Design the rear plate of a two-finger robot hand, which locates the grip servo and joins the hand to the wrist. Positions are from the plate's centre, x across and y up; heights count from its front face. The servo, 35.6 mm thick, lies in the 36 mm between this plate and the palm. Its flanges are at x = −13.5 and 15.5, its ends at y = −23.3 and 27.3. Toward plate and palm, its lower end is bevelled 5 mm and its upper end 3 mm; raised covers stand out from both flanges from 6.5 mm up. The left flange has M2.5 threads at y = 0 and 17, 3 mm up. Four 6 mm round pillars to the palm stand at (±22, ±34). From behind, M3 wrist screws arrive at (±18, 0) and (0, ±8). A lead with a 10 × 4 mm plug passes at (−4, −34). The palm is 96 × 92 mm. The servo gives 0.5 N m in use, and the wrist carries 0.5 N m. Two a year.

Most of this plate's work is trapping a servo, which takes lugs on four sides. Printing in ABS grows them with the plate; machining would turn most of a thick block into chips.

The plate is 6 mm thick and takes the palm's 96 × 92 mm outline with 30 mm corners. The left lug stands flush against the servo's flange, and two M2.5 screws pull the servo onto it. The right lug and both end lugs keep 0.3 mm of play, so print tolerance cannot jam the case. Most lugs are 6 mm high, enough to surround the screw holes at 3 mm.

Each pillar stands in a 2 mm deep seat, which places it for its screw. The seat leaves 0.3 mm all round and the screw's hole only 0.2 mm, so side load falls on the clamped joint and then on the screw, not on the seat. Even as a twist, the wrist's 0.5 N m puts only 3 N on each of the four. The screw's head is sunk 2 mm from behind, so the back stays flat for the wrist, and 2 mm of plastic remains between.

The wrist screws enter brass inserts in holes that run right through the plate. A 14 × 7 mm slot lets the lead through with its plug on.

The model, in OpenSCAD:

```openscad
/* Base plate. z = 0 is the rear face; the front face, from which the brief's heights count, is at z = 6.
GRIP_Y and the first number of HAND_CABLE count to the left of the centre, so x is their negative. */

$fn = 96;
eps = 0.01;

PLAY = 0.3;  // beside the servo and all round the pillars
CLEAR_2_5 = 2.8;  // clearance holes
CLEAR_3 = 3.4;
HEAD_BORE_3 = 6.4;  // counterbores
INSERT_HOLE_3 = 4;  // brass heat-set inserts
SMALL_LENGTH = 50.6;
SMALL_NOSE = 11.3;
SMALL_FLANGE = 14.5;
SMALL_HOLES = [[12, -15], [12, 15], [29, -15], [29, 15]];
SPIGOT_SCREWS = [[-18, 0], [18, 0], [0, -8], [0, 8]];
HAND_W = 96;
HAND_T = 92;
HAND_R = 30;
BASE_T = 6;
EDGE_R = 1;
HAND_GAP = 36;
STANDOFF_D = 6;
STANDOFF_SUNK = 2;
BASE_SCREW_SUNK = 2;
STANDOFFS = [for (y = [-22, 22], h = [-34, 34]) [y, h]];
GRIP_Y = -1;
GRIP_H = -12;
LUG_T = 4;
LUG_L = 6;
LUG_W = 14;
END_LUG_L = 9;
END_LUG_W = 21;
HAND_CABLE = [4, -34];  // distance to the left and height
HAND_CABLE_SLOT = [14, 7];  // the slot passes the plug

far = -GRIP_Y - SMALL_FLANGE;  // x of the left and right flange
near = -GRIP_Y + SMALL_FLANGE;
LUGS_H = [GRIP_H + SMALL_HOLES[0][0], GRIP_H + SMALL_HOLES[2][0]];
low = GRIP_H - SMALL_NOSE - PLAY;
high = GRIP_H + SMALL_LENGTH - SMALL_NOSE + PLAY;

module block(x0, x1, y0, y1, z0, z1) {
    translate([min(x0, x1), min(y0, y1), min(z0, z1)])
        cube([abs(x1 - x0), abs(y1 - y0), abs(z1 - z0)]);
}

// rounded plate with a filleted front edge
module plate() {
    hull()
        for (x = [-1, 1], y = [-1, 1])
            translate([x * (HAND_W / 2 - HAND_R), y * (HAND_T / 2 - HAND_R), 0])
                rotate_extrude($fn = 192)
                    polygon(concat(
                        [[0, 0], [HAND_R, 0]],
                        [for (a = [0 : 5 : 90])
                            [HAND_R - EDGE_R + EDGE_R * cos(a), BASE_T - EDGE_R + EDGE_R * sin(a)]],
                        [[0, BASE_T]]));
}

// half the section of the cable slot, widening at the front face
module slot_profile() {
    r = HAND_CABLE_SLOT[1] / 2;
    polygon(concat(
        [[0, -eps], [r, -eps]],
        [for (a = [0 : 5 : 90])
            [r + EDGE_R - EDGE_R * cos(a), BASE_T - EDGE_R + EDGE_R * sin(a)]],
        [[r + EDGE_R, BASE_T + eps], [0, BASE_T + eps]]));
}

module cable_slot() {
    straight = HAND_CABLE_SLOT[0] - HAND_CABLE_SLOT[1];
    for (x = [-straight / 2, straight / 2])
        translate([x, 0, 0])
            rotate_extrude()
                slot_profile();
    rotate([90, 0, 90])
        linear_extrude(straight, center = true)
            union() {
                slot_profile();
                mirror([1, 0]) slot_profile();
            }
}

module standoff_hole() {
    translate([0, 0, -eps])
        cylinder(d = CLEAR_3, h = BASE_T + 2 * eps);
    translate([0, 0, BASE_T - STANDOFF_SUNK])
        cylinder(r = STANDOFF_D / 2 + PLAY, h = STANDOFF_SUNK + eps);
    translate([0, 0, -eps])
        cylinder(d = HEAD_BORE_3, h = BASE_SCREW_SUNK + eps);
}

module lugs() {
    block(near + PLAY, near + PLAY + LUG_T, LUGS_H[1] - LUG_W / 2, LUGS_H[1] + LUG_W / 2, BASE_T, BASE_T + LUG_L);
    difference() {
        block(far, far - LUG_T, LUGS_H[0] - LUG_W / 2, LUGS_H[1] + LUG_W / 2, BASE_T, BASE_T + LUG_L);
        for (h = LUGS_H)
            translate([far - LUG_T - eps, h, BASE_T + HAND_GAP / 2 - SMALL_HOLES[1][1]])
                rotate([0, 90, 0])
                    cylinder(d = CLEAR_2_5, h = LUG_T + 2 * eps);
    }
    block(-GRIP_Y - END_LUG_W / 2, -GRIP_Y + END_LUG_W / 2, low, low - LUG_T, BASE_T, BASE_T + END_LUG_L);
    block(-GRIP_Y - END_LUG_W / 2, -GRIP_Y + END_LUG_W / 2, high, high + LUG_T, BASE_T, BASE_T + LUG_L);
}

union() {
    difference() {
        plate();
        translate([-HAND_CABLE[0], HAND_CABLE[1], 0])
            cable_slot();
        for (p = STANDOFFS)
            translate(p)
                standoff_hole();
        for (p = SPIGOT_SCREWS)
            translate([p[0], p[1], -eps])
                cylinder(d = INSERT_HOLE_3, h = BASE_T + 2 * eps);
    }
    // the left lug partly covers a spigot screw's hole
    lugs();
}
```
